On the right of our microscope, a steel tube 7.9 mm in diameter joins the coarse-focus knobs. This part is the tube's bearing there, and also the fixed drum on which a focus-limit ring is set and locked. Distances run outward from the body's seat face.

The body has a 16 mm bore and three M3 threads at 12 mm radius. The pinion shaft is fitted through that bore first, so this part must go in later and come out for service. The limit ring has a 36 mm bore from 0.3 to 14.5 mm, then opens to 50 mm. It must turn freely, yet not slide off. Its M4 thumb screw, with a 3.2 mm tip, bears at 11 mm and presses with 375 N.

Beyond the ring's bore, 3 mm limit pins pass at 21 mm radius. A PTFE washer, 16 mm across, runs against this part's outer end at 17.4 mm. We make 400 instruments a year, one piece in each.

Bearing and drum need a common axis, so both are turned in one piece of brass, which runs well on the steel tube.

A spigot 12 mm long, 0.03 mm under the body's bore, centres it and slides out again once three M3 screws are removed. The tube is carried over the full 29.4 mm with 0.04 mm of play.

The drum is 35.94 mm across. A 38 mm flange at its end keeps the ring on and passes the limit pins with 0.5 mm to spare. Under the thumb screw runs a groove 4 mm wide and about 0.5 mm deep. Without it, the burr raised by the tip would jam a ring that has only 0.06 mm of play. At a friction of 0.15 the locked ring holds about 2 N m (375 × 0.15 × (17.5 + 18)).

The screw heads are sunk 4.5 mm, below the end face, and their counterbores stay 1 mm outside the washer.

The model, in CadQuery:

```python
"""Lock sleeve."""

import math
import cadquery as cq

CLEAR = {2.5: 2.9, 3: 3.4, 4: 4.5, 6: 6.6}  # screw clearance holes
SINK = {3: 6, 4: 8}  # counterbores for cap screws


def polar(r, angle):
    return r * math.cos(math.radians(angle)), r * math.sin(math.radians(angle))


TUBE_D = 7.94
SLEEVE_D = 16
SLEEVE_AT = 51
COARSE_AT = 70
THRUST_T = 1.6
DRUM_D, DRUM_L, DRUM_END, DRUM_SINK, LIMIT_SET = 36, 14.5, COARSE_AT - THRUST_T - SLEEVE_AT, 4.5, 11  # a thumb screw locks the focus-limit ring on this fixed drum
DRUM_HOLES = [polar(12, a) for a in (30, 150, 270)]
LOCK_SLEEVE = ([(15.4, -12), (SLEEVE_D - 0.03, -11), (SLEEVE_D - 0.03, 0), (DRUM_D - 0.06, 0), (DRUM_D - 0.06, LIMIT_SET - 2), (DRUM_D - 1, LIMIT_SET - 2), (DRUM_D - 1, LIMIT_SET + 2),
                (DRUM_D - 0.06, LIMIT_SET + 2), (DRUM_D - 0.06, DRUM_L + 0.1), (38, DRUM_L + 0.1), (38, DRUM_END)], [(TUBE_D, -12), (TUBE_D, DRUM_END)])


def turned(outside, bore):
    """A round piece."""
    profile = [(d / 2, z) for d, z in [*outside, *bore[::-1]]]
    return cq.Workplane("XZ").polyline(profile).close().revolve(360, (0, 0, 0), (0, 1, 0))


result = (
    turned(*LOCK_SLEEVE)
    .faces(">Z").workplane(origin=(0, 0, DRUM_END))
    .pushPoints(DRUM_HOLES)
    .cboreHole(CLEAR[3], SINK[3], DRUM_SINK)
)
```
